A welding robot checks its torch now and then by bringing the tip of the wire to a fixed point in space. That point belongs on top of a 45 mm square steel bar of the tool stand, at least 100 mm above it so that the torch's 27 mm nozzle can lean without touching the bar. It carries no load beyond a light touch, stands among spatter, and must come back upright when a damaged one is replaced on site; 150 a year.

The job is a clear point that stands square to the bar, so the pin is turned in one piece: point, body and shoulder then share one axis. C45 is hard enough for a point that is only touched, and blackening keeps off rust.

The pin is 110 mm tall. Its last 12 mm form a cone that ends in a 1 mm flat, which can be seen well and does not chip like a needle.

An M10 stud screws into the bar, so replacement needs no fitting. The 34 mm shoulder, not the thread, sets the pin upright, and it stays 5.5 mm inside the bar's edges. A 7.6 mm relief, 3 mm long, lies between thread and shoulder, so the shoulder seats fully. Between its foot and its 32 mm head the body has an 18 mm waist.

Were the pin round all over, a spanner could neither pull its shoulder down hard nor undo a damaged pin on site. So the shoulder has two opposite flats, 30 mm across, milled from 10 mm above the bar to the shoulder's top at 25 mm; the full round below them still seats on the bar.

The model, in FreeCAD:

```python
"""Gauge pin."""

import FreeCAD as App
import Part
from FreeCAD import Vector

GAUGE_PIN_HIGH = 110

GAUGE_STUD, GAUGE_RELIEF, GAUGE_WAIST = (10, 15), (7.6, -3, 0), (18, 25, 62)  # thread, long; across, from, to
GAUGE_FLATS = (30, 10, GAUGE_WAIST[1])  # on the shoulder, for a spanner: across, from, to
GAUGE_PIN = [
    (0, -GAUGE_STUD[1]),
    (GAUGE_STUD[0] / 2 - 1, -GAUGE_STUD[1]),
    (GAUGE_STUD[0] / 2, -GAUGE_STUD[1] + 1),
    (GAUGE_STUD[0] / 2, GAUGE_RELIEF[1]),
    (GAUGE_RELIEF[0] / 2, GAUGE_RELIEF[1]),
    (GAUGE_RELIEF[0] / 2, GAUGE_RELIEF[2]),
    (17, 0),
    (17, GAUGE_WAIST[1]),
    (GAUGE_WAIST[0] / 2, GAUGE_WAIST[1]),
    (GAUGE_WAIST[0] / 2, GAUGE_WAIST[2]),
    (16, GAUGE_WAIST[2]),
    (16, GAUGE_PIN_HIGH - 12),
    (0.5, GAUGE_PIN_HIGH),
    (0, GAUGE_PIN_HIGH),
]

points = [Vector(r, 0, z) for r, z in GAUGE_PIN]
profile = Part.Face(Part.makePolygon(points + points[:1]))
part = profile.revolve(Vector(0, 0, 0), Vector(0, 0, 1), 360)

across, low, top = GAUGE_FLATS
for side in (-1, 1):
    corner = Vector(-across / 2, side * across - across / 2, low)
    part = part.cut(Part.makeBox(across, across, top - low, corner))

result = part
Part.show(result)
```
